Two hinges, 200 mm apart, carry the 2 kg door of a benchtop cabinet, and this is the half that belongs to the door, 600 a year. From the axis of the 5 mm pin, which is fixed in the other half, the door's front face lies 15 mm forwards, its edge, which meets the face in a 3 mm outer radius, 6 mm sideways, two M4 studs 30.5 mm sideways at 12.25 mm above and below the hinge's middle, and the door's viewing opening begins 57.5 mm sideways; the other half has three knuckles of 5 mm outer radius, each 9.88 mm long, centred at the middle and 20.56 mm above and below. Each hinge takes 24 N sideways from the door's weight and 47 N forwards from its seal, must let the door turn at least 120 degrees, and is washed with water and mild detergent.

The pin stands beside the door and behind its face, so the leaf has to wrap round the door's edge. One strip of 2.5 mm 304 does this: it lies on the face, turns a square corner, runs back 0.85 mm clear of the edge and ends in two curls round the pin. It is laser-cut, curled and bent, which suits 600 a year without a die, and the steel withstands washing.

The curls are 9.88 mm long and sit between the other half's three knuckles with 0.4 mm at each gap. Their bore is 5.3 mm, so they turn freely on the fixed pin. Elsewhere the plate stops 5.8 mm forwards of the axis; its nearest corner, 2.65 mm sideways, is 6.4 mm from the axis and 1.4 mm clear of the other half's knuckles.

At the two necks, 47 x 3.9 + 24 x 5.8 = 322 Nmm over 20.6 mm³ is 16 MPa, little for 304. The stud holes are 4.5 mm and leave some room to set the door.

The model, in build123d:

```python
"""Door leaf. It wraps round the door's edge."""

from build123d import *

WIDTH = 435
WALL = 6
OUTER_X = WIDTH / 2
M4_CLEAR = 4.5
DOOR_FACE = -12
HINGE_L = 51
HINGE_SCREW_PITCH = 24.5
LEAF_EDGE_X = -191
NUT_X = -198
LEAF_T, HINGE_PIN_D, KNUCKLE_PLAY, KNUCKLE_GAP, CURL = 2.5, 5, 0.3, 0.4, 285
KNUCKLE_PITCH, KNUCKLE_NECK = (HINGE_L + KNUCKLE_GAP) / 5, 5.8
HINGE_X, HINGE_Y = -OUTER_X - WALL - LEAF_T - HINGE_PIN_D / 2, 3  # the pin stands behind the door


def pair(pitch, middle=0):
    return [middle - pitch / 2, middle + pitch / 2]


def outline(*corners):
    """A polygon, counter-clockwise; a corner's third number is its radius."""
    with BuildSketch() as s:
        Polygon(*[c[:2] for c in corners], align=None)
        for x, y, radius in (c for c in corners if len(c) == 3):
            fillet(s.vertices().sort_by_distance((x, y, 0))[0], radius)
    return s.sketch


def knuckles(bore, count, hand):
    """Curls that leave the leaf at +x and wind left (1) or right (-1)."""
    with BuildPart() as p:
        with BuildSketch(Plane.XZ):
            with Locations(((bore + LEAF_T) / 2, 0)), GridLocations(0, 2 * KNUCKLE_PITCH, 1, count):
                Rectangle(LEAF_T, KNUCKLE_PITCH - KNUCKLE_GAP)
        roots = list(p.pending_faces)
        revolve(axis=Axis((0, 0, 0), (0, 0, hand)), revolution_arc=CURL)
        extrude(roots, KNUCKLE_NECK, dir=(0, -hand, 0))
    return p.part


side, face, edge = (HINGE_PIN_D + KNUCKLE_PLAY) / 2, DOOR_FACE - LEAF_T - HINGE_Y, LEAF_EDGE_X - HINGE_X
with BuildPart() as p:
    with BuildSketch():
        add(outline((side, face, 2 * LEAF_T), (edge, face), (edge, face + LEAF_T), (side + LEAF_T, face + LEAF_T, LEAF_T),
                    (side + LEAF_T, -KNUCKLE_NECK), (side, -KNUCKLE_NECK)))
    extrude(amount=HINGE_L / 2, both=True)
    with Locations(Plane.XZ), Locations(*[(NUT_X - HINGE_X, z) for z in pair(HINGE_SCREW_PITCH)]):
        Hole(M4_CLEAR / 2)
    add(knuckles(HINGE_PIN_D + KNUCKLE_PLAY, 2, 1))

result = p.part
```
